We need the handle tube of a sprayer valve. The hand closes round it and liquid runs through it at up to 6.9 bar, 13.8 at proof.

Measure from the mouth that meets the valve body. The body's spigot enters there: a 19.6 mm pilot for 2 mm, a 17.2 mm land to 4.4 mm with a 17 x 1.8 O-ring on it, then male M18 x 1.5 to 14 mm. A filter's rim, 16.1 mm across and 1.4 mm thick, is trapped against the spigot's end. The filter itself narrows from 11 to 10 mm across and reaches 64 mm from the mouth, with liquid flowing round it.

The far end takes an M18 x 1.5 hose nut with a flat washer. The trigger's stop, a hollow edge of 12 mm radius, lands on top at 80 mm, about 11 mm above the axis.

Keep it 20 to 26 mm across for a gloved hand, and 140 mm long at most. It will see sun and farm chemicals. Quantity: 300,000 a year.

I mould this in black PP over a long core and a short one at the hose end, between two jaws that form ribs and hose thread. The long core's 0.6° of draft takes the bore from 15 mm behind the filter's rim to about 13 mm near the hose end. That leaves 2 mm all round the filter.

The outside has a 23.4 mm collar, then six ribs falling to 22.2 mm across. Between the ribs the wall is only about 2 to 2.5 mm. One rib lies on top, where the trigger's stop lands.

The mouth is a plain 20 mm seat with a lead-in, so the O-ring is squeezed 0.43 mm, or 24%. The wall there is 1.7 mm, the weakest place: 1.38 x 21.7 / (2 x 1.7) = 8.8 MPa at proof. A thicker collar would lower that.

The female thread is chased after moulding, with 2.25 mm of run-out before the step at 15.7 mm. The step leaves the filter's rim 0.3 mm of play.

The part in CadQuery (millimetres):

```python
"""Grip."""

import cadquery as cq
from math import degrees, radians, tan

DRAFT = 0.6
PLAY = 0.3  # running fits and threads, on the diameter or width
PITCH, THREAD_DEPTH, THREAD_CREST, THREAD_NOSE = 1.5, 0.85, 0.25, 1.1
PORT_D = 17.8  # male M18 x 1.5 (6g), for the hose nut here and on the body's spigot
RUN_OUT = 1.5 * PITCH  # the female ones are chased to full depth after moulding, in place of an unscrewing core
RIBS, RIB_CREST, RIB_FLANK = 6, 3.3, 31
CORE_D = 19
SPIGOT_L = 14
PILOT_L = 2
LAND_L = 2.4
GRIP_L, INLET_L, COLLAR_D, COLLAR_L, FLUTE_RAMP = 120.5, 14, 23.4, 15, 2.3
GRIP_END_D, GRIP_RIB_END, GRIP_RIB_RAMP = 22.2, 100, 4
MARKS, MARK_D = (21.5, 97), 2.8  # ejector marks in one flute
SEAL_BORE, GRIP_BORE, GRIP_END_BORE = 20, 15, 12.2
STRAINER_RIM_L = 1.4
LEAD_IN = 0.4  # on each edge that a ring is pushed past
THREAD_X, STEP_X = PILOT_L + LAND_L, SPIGOT_L + STRAINER_RIM_L + PLAY


def run(rise, angle):
    return rise / tan(radians(angle))


def taper(length):
    return length * tan(radians(DRAFT))


def along_x(body, x):
    """Lays a body that stands up z along x, with its foot at x."""
    return body.rotate((0, 0, 0), (0, 1, 0), 90).translate((x, 0, 0))


def turned(points):
    """A solid of revolution about X from (x, r)."""
    return cq.Workplane("XZ").polyline(points).close().revolve(360, (0, 0, 0), (1, 0, 0))


def thread_turn(tip_r, tip_w, rise):
    """One right-hand turn of a V groove, whose flat tip lies at tip_r and whose mouth lies so much further out."""
    mouth = tip_w / 2 + abs(rise) * tan(radians(30))
    groove = (
        cq.Workplane("XZ")
        .polyline([(tip_r + rise, -mouth), (tip_r + rise, mouth), (tip_r, tip_w / 2), (tip_r, -tip_w / 2)])
        .close()
        .sweep(cq.Wire.makeHelix(PITCH, PITCH, tip_r), isFrenet=True)
    )
    return groove.rotate((0, 0, 0), (0, 0, 1), 40)


def screw(d, length):
    """A threaded rod up z, with a plain nose."""
    r, root = d / 2, d / 2 - THREAD_DEPTH
    groove = thread_turn(root, PITCH - THREAD_CREST - 2 * run(THREAD_DEPTH, 60), THREAD_DEPTH + 0.1)
    rod = (
        cq.Workplane("XZ")
        .polyline([(0, 0), (r, 0), (r, length - THREAD_NOSE - 0.7), (root - 0.05, length - THREAD_NOSE), (root - 0.05, length), (0, length)])
        .close()
        .revolve(360, (0, 0, 0), (0, 1, 0))
    )
    for turn in range(-1, int(length / PITCH) + 2):
        rod = rod.cut(groove.translate((0, 0, (turn - 0.25) * PITCH)))
    return rod


def nut_grooves(d, depth):
    """The turns of a female thread that takes screw(d, ...), in a hole of that depth."""
    end = depth - RUN_OUT
    groove = thread_turn((d + PLAY) / 2, THREAD_CREST, -THREAD_DEPTH - 0.12)
    groove = groove.rotate((0, 0, 0), (0, 0, 1), 360 * (end / PITCH - 0.25))
    return [groove.translate((0, 0, end - turn * PITCH)) for turn in range(1, int(end / PITCH) + 3)]


def ribs(start, end, outline):
    """Ribs whose crests run from one (x, r) to another, one on top, trimmed to an (x, r) outline."""
    height, fall = 3.5, degrees((start[1] - end[1]) / (end[0] - start[0]))
    slope = tan(radians(RIB_FLANK))
    top, foot = RIB_CREST / 2 - 0.3 * slope, RIB_CREST / 2 + (height - 0.3) * slope
    rib = (
        cq.Workplane("YZ", origin=(-5, 0, 0))
        .polyline([(-foot, 0.3 - height), (foot, 0.3 - height), (top, 0.3), (-top, 0.3)])
        .close()
        .extrude(GRIP_L)
        .rotate((0, 0, 0), (0, 1, 0), fall)
        .translate((start[0], 0, start[1]))
    )
    star = rib
    for k in range(1, RIBS):
        star = star.union(rib.rotate((0, 0, 0), (1, 0, 0), 360 / RIBS * k))
    return star.intersect(turned([(outline[0][0], 0), *outline, (outline[-1][0], 0)]))


def grip_outside():
    collar, tail = COLLAR_D / 2, GRIP_L - INLET_L
    crest = [(COLLAR_L - 1, collar - 0.05), (GRIP_RIB_END, GRIP_END_D / 2), (GRIP_RIB_END + GRIP_RIB_RAMP + 0.5, PORT_D / 2 - 0.2)]
    grip = (
        cq.Workplane("XZ")
        .moveTo(0, 0)
        .lineTo(0, collar - 0.6)
        .tangentArcPoint((0.6, 0.6))
        .lineTo(COLLAR_L, collar)
        .lineTo(COLLAR_L + FLUTE_RAMP, CORE_D / 2 + 0.1)
        .lineTo(tail, PORT_D / 2 + 0.1)
        .lineTo(tail, 0)
        .close()
        .revolve(360, (0, 0, 0), (1, 0, 0))
    )
    for x in MARKS:
        floor = CORE_D / 2 - 0.1 - (x - COLLAR_L) * (CORE_D - PORT_D) / 2 / (tail - COLLAR_L)
        mark = cq.Workplane("XY", origin=(x, 0, floor)).circle(MARK_D / 2).extrude(1)
        grip = grip.cut(mark.rotate((0, 0, 0), (1, 0, 0), 180 / RIBS))
    return grip.union(ribs(crest[0], crest[1], crest)).union(along_x(screw(PORT_D, INLET_L), tail))


def grip_bores():
    """From the mouth: O-ring seat, the thread's core hole, strainer's step and the long bore. From the hose: the inlet."""
    seal, hole, tail = SEAL_BORE / 2, (PORT_D + PLAY) / 2 - THREAD_DEPTH, GRIP_L - INLET_L
    bore = turned([(0, 0), (0, seal + LEAD_IN), (0.7, seal), (THREAD_X, seal - taper(THREAD_X)), (THREAD_X, hole + taper(STEP_X - THREAD_X)), (STEP_X, hole),
                   (STEP_X, GRIP_BORE / 2), (tail - 2, GRIP_BORE / 2 - taper(tail - STEP_X)), (tail, GRIP_END_BORE / 2), (tail, 0)])
    return bore, turned([(tail, 0), (tail, GRIP_END_BORE / 2), (GRIP_L, GRIP_END_BORE / 2 + taper(INLET_L)), (GRIP_L, 0)])


grip = grip_outside()
for bore in grip_bores():
    grip = grip.cut(bore)
for groove in nut_grooves(PORT_D, STEP_X - THREAD_X):
    grip = grip.cut(along_x(groove, THREAD_X))

result = grip
```
